Clothes hang above this board in a doll wardrobe, drawers run below it, and two doors stand on it. Measured from the middle of its front edge, it fits between uprights 342 mm apart, which have 3.2 mm holes at depths 28 and 144 and 4 mm holes, 6 deep, at 86, all at its mid-thickness. Behind it a back sheet runs in grooves that begin at depth 171.7. A 9 mm divider stands beneath on the centre line, its upper edge drilled 2 mm x 22 deep at 41 and 127. The doors turn in flanged bushes, 5.5 mm in diameter and 5.25 long below the flange, set at 164 either side and 8 back; each carries 4 N of door and up to 255 N sideways. A full drawer's tail, two thirds out, presses up with about 8 N. The yearly need is 10,000.

Nothing on this board changes along its width except holes, so it can be crosscut from ripped plywood strip whose long edges are already eased to 1 mm. That is cheaper than routing an outline. The piece is 342 x 171.7 x 9 mm, ending level with the start of the back's grooves so that the sheet passes freely.

The upper face gets two bush seats, 5.4 mm for a press fit and 6 deep. They leave 3 mm of board below and 5.3 mm in front; the wood sees 255 / (5.5 x 5.25) = 8.8 MPa. Two countersunk holes take the divider's screws from above, with heads flush.

A jig drills each end: 2 mm pilots, 22 deep, for 3 x 30 screws, and a 4 mm hole, 15 deep, for a 20 mm dowel between them. The dowel locates the board while the screws are driven. The faces are varnished and the joints masked.

The part in OpenSCAD (millimetres):

```openscad
// Floor.

$fn = 96;

HANDS = [-1, 1];
WIDTH = 360;
BOARD = 9;
EASE = 1; // radius on the edges that a hand meets
INNER = WIDTH - 2 * BOARD;
SHEET = 3;
GROOVE_W = 3.6;
BACK_Y = 172;
BACK_GROOVE_Y = BACK_Y + SHEET / 2;
FLOOR_D = BACK_GROOVE_Y - GROOVE_W / 2;
JOINT_SCREW_L = 30;
CLEAR_D = 3.2;
SINK_D = 6;
PILOT_D = 2;
PILOT_DEEP = JOINT_SCREW_L - BOARD + 1;
DOWEL_D = 4;
DOWEL_L = 20;
DOWEL_IN_FACE = 6;
DOWEL_IN_EDGE = DOWEL_L - DOWEL_IN_FACE + 1;
SHELF_SCREW_YS = [28, 144];
SHELF_DOWEL_Y = BACK_Y / 2;
DIVIDER_SCREW_YS = [41, 127];
BUSH_SEAT_D = 5.4; // pressed in; the pin's collar then traps the flange
BUSH_SEAT_DEEP = 6;
SIDE_GAP = 2;
DOOR_SET_BACK = 3.5; // this leaves 5 of plywood in front of the bushes
HEEL = 5; // from the pivot to the hinged edge; up to the stop the gap at the side stays under 4, too narrow for a finger
PIVOT_X = INNER / 2 - SIDE_GAP - HEEL;
PIVOT_Y = DOOR_SET_BACK + BOARD / 2;
MID = BOARD / 2;
EPS = 0.01;

module edge_holes(hand, ys, d, deep) {
    for (y = ys)
        translate([hand * INNER / 2, y, MID])
            rotate([0, -hand * 90, 0])
                translate([0, 0, -EPS])
                    cylinder(h = deep + EPS, d = d);
}

module board() {
    translate([-INNER / 2, 0, 0])
        rotate([90, 0, 90])
            linear_extrude(INNER)
                offset(r = EASE)
                    offset(delta = -EASE)
                        square([FLOOR_D, BOARD]);
}

module bush_seat() {
    translate([0, 0, BOARD - BUSH_SEAT_DEEP])
        cylinder(h = BUSH_SEAT_DEEP + EPS, d = BUSH_SEAT_D);
}

module countersunk_hole() {
    translate([0, 0, -EPS])
        cylinder(h = BOARD + 2 * EPS, d = CLEAR_D);
    // 90 degree countersink
    translate([0, 0, BOARD - SINK_D / 2])
        cylinder(h = SINK_D / 2 + EPS, r1 = 0, r2 = SINK_D / 2 + EPS);
}

difference() {
    board();
    for (hand = HANDS)
        translate([hand * PIVOT_X, PIVOT_Y, 0])
            bush_seat();
    for (y = DIVIDER_SCREW_YS)
        translate([0, y, 0])
            countersunk_hole();
    for (hand = HANDS) {
        edge_holes(hand, SHELF_SCREW_YS, PILOT_D, PILOT_DEEP);
        edge_holes(hand, [SHELF_DOWEL_Y], DOWEL_D, DOWEL_IN_EDGE);
    }
}
```
